An exhibit android shows one curved rib on each side of its chest. This is the left one; it rises from the front of the belly to the side, under the breast. Coordinates in mm: x to the figure's left, y backward, z up from the seat.
- It follows the body's surface, whose half width is 88 at z = 290, 106 at 325, 120 at 370 and 123 at 425. The front lies at y = -85 to -89 up to z = 370.
- Lower support: the front face of a 6 mm tab at y = -66, with 3.2 mm holes at x, z = 48, 307 and 68, 319.
- Upper support: the outer face of a 6 mm hoop at x = 105, with 3.2 mm holes at y = -29 and -13, z = 377.
- No fixings may show.
- It swings gently with the breath, and may be knocked by hand with 10 N.
- Three a year.

The surface curves in two directions and only three pieces are needed, so I print the band from PA12 powder, then sand and paint it silver.

The wall is 3 mm thick, as the band is long, slender and open along both edges. It is held toward both ends, which leaves free tips of about 45 mm at the most to take a knock.

Hidden fixings mean screws from behind. Posts grow from the inside of the wall back to the two supports. At the tab there are two round ones, 7 mm across. At the hoop the holes are just 16 mm apart, so one oblong post, 10 mm wide, takes both.

Each has 2.3 mm pilot holes, 7.5 mm deep, for 2.9 x 13 mm tapping screws. After 6 mm of support, 7 mm of screw bites into the nylon and stops short of the hole's end. The visible face stays whole.

CAD program (CadQuery, mm):

```python
"""Rib band left."""

import math
import cadquery as cq

PILOT = {2.2: 1.7, 2.9: 2.3}  # for tapping screws in nylon
RIB_ROWS = ((290, -88, 88, -85, 50, 2.7), (325, -106, 106, -89, 55, 2.7), (370, -120, 120, -86, 60, 2.7), (425, -123, 123, -78, 60, 2.7))
RIB = ((-37, 298, 2), (-21, 321, 30), (4, 343, 60), (28, 368, 60), (48, 398, 60), (86, 418, 4), (86, 368, 20), (54, 338, 60), (20, 313, 60), (-8, 299, 30))  # seen at 45 degrees
RIB_SEAT = -66
RIB_SCREWS = [(48, 307), (68, 319)]
RIB_HOOP_X = 105
RIB_HOOP_SCREWS = [(-29, 377), (-13, 377)]


def outline(plane, points):
    """A closed wire on a workplane, through corners (u, v, radius)."""
    ends = []
    for before, here, after in zip([points[-1], *points], points, [*points[1:], points[0]]):
        p, radius = cq.Vector(*here[:2]), here[2]
        a, b = (cq.Vector(*before[:2]) - p).normalized(), (cq.Vector(*after[:2]) - p).normalized()
        half = math.acos(max(-1, min(1, a.dot(b)))) / 2
        back = radius / math.tan(half)
        corner = (p + a * back, p + (a + b).normalized() * (radius / math.sin(half) - radius), p + b * back)
        ends.append([(q.x, q.y) for q in corner])
    start, middle, end = ends[0]
    plane = plane.moveTo(*start).threePointArc(middle, end)
    for start, middle, end in ends[1:]:
        plane = plane.lineTo(*start).threePointArc(middle, end)
    return plane.close()


def superellipse(angle, power):
    c, s = math.cos(angle), math.sin(angle)
    return math.copysign(abs(c) ** (2 / power), c), math.copysign(abs(s) ** (2 / power), s)


def blend(rows, count):
    """Rows at even steps, on curves that pass through the given ones and never overshoot them."""
    steps = [math.hypot(b[0] - a[0], max(abs(v - u) for u, v in zip(a[1:5], b[1:5]))) for a, b in zip(rows, rows[1:])]
    rates = [[(v - u) / h for u, v in zip(a, b)] for a, b, h in zip(rows, rows[1:], steps)]
    slopes = [rates[0], *([2 * p * q / (p + q) if p * q > 0 else 0 for p, q in zip(a, b)] for a, b in zip(rates, rates[1:])), rates[-1]]
    out = []
    for i in range(count):
        s, k = i * sum(steps) / (count - 1), 0
        while k < len(steps) - 1 and s > steps[k]:
            s, k = s - steps[k], k + 1
        t, h = s / steps[k], steps[k]
        out.append([(1 + 2 * t) * (1 - t) ** 2 * a + t * (1 - t) ** 2 * h * p + t * t * (3 - 2 * t) * b + t * t * (t - 1) * h * q
                    for a, b, p, q in zip(rows[k], rows[k + 1], slopes[k], slopes[k + 1])])
    return out


def ring(row, count, seam):
    """Points at even steps round one row: (height, u0, u1, v0, v1, fullness); 2 is an ellipse, 4 nearly square."""
    height, u0, u1, v0, v1, power = row
    fine = [superellipse(math.radians(seam + k), power) for k in range(361)]
    fine = [cq.Vector((u0 + u1 + (u1 - u0) * c) / 2, (v0 + v1 + (v1 - v0) * s) / 2, height) for c, s in fine]
    run = [0]
    for a, b in zip(fine, fine[1:]):
        run.append(run[-1] + (b - a).Length)
    points, i = [], 0
    for k in range(count):
        s = run[-1] * k / count
        while run[i + 1] <= s:
            i += 1
        points.append(fine[i] + (fine[i + 1] - fine[i]) * ((s - run[i]) / (run[i + 1] - run[i])))
    return points


def skinned(rings):
    wires = [
        cq.Wire.assembleEdges([cq.Edge.makeSpline(points, periodic=True, parameters=list(range(len(points) + 1)))])
        for points in rings
    ]
    return cq.Workplane(obj=cq.Solid.makeLoft(wires))


def walled(rows, wall, count):
    """Blended rows, a wall's thickness further in."""
    rows = blend(rows, count)
    near = [(rows[max(k - 1, 0)], rows[min(k + 1, count - 1)]) for k in range(count)]
    return [[r[0], *(r[i] + wall * min(math.hypot(1, (b[i] - a[i]) / (b[0] - a[0])), 2.5) * (1 if i % 2 else -1) for i in range(1, 5)), r[5]] for r, (a, b) in zip(rows, near)]


def sculpt(rows, wall=0.0, seam=90, count=16):
    """A smooth solid through rows (height, u0, u1, v0, v1, fullness), or the room inside a wall of that thickness."""
    return skinned([ring(row, 24, seam) for row in walled(rows, wall, count)])


seat = cq.Workplane("XZ", origin=(0, RIB_SEAT, 0))
hoop = cq.Workplane("YZ", origin=(RIB_HOOP_X, 0, 0))

# posts that grow from the inside of the wall
(y0, z0), (y1, z1) = RIB_HOOP_SCREWS
seat_posts = seat.pushPoints(RIB_SCREWS).circle(7 / 2).extrude(100 + RIB_SEAT)
hoop_post = hoop.center((y0 + y1) / 2, (z0 + z1) / 2).slot2D(y1 - y0 + 10, 10).extrude(130 - RIB_HOOP_X)
room = sculpt(RIB_ROWS, 3, count=10).cut(seat_posts, clean=False).cut(hoop_post, clean=False)

within = outline(cq.Workplane("XZ", origin=(0, -40, 0)), RIB).extrude(120).rotate((0, 0, 0), (0, 0, 1), 45)
band = sculpt(RIB_ROWS, count=10).intersect(within, clean=False).cut(room, clean=False)

band = band.cut(seat.pushPoints(RIB_SCREWS).circle(PILOT[2.9] / 2).extrude(7.5))
band = band.cut(hoop.pushPoints(RIB_HOOP_SCREWS).circle(PILOT[2.9] / 2).extrude(7.5))

result = band
```
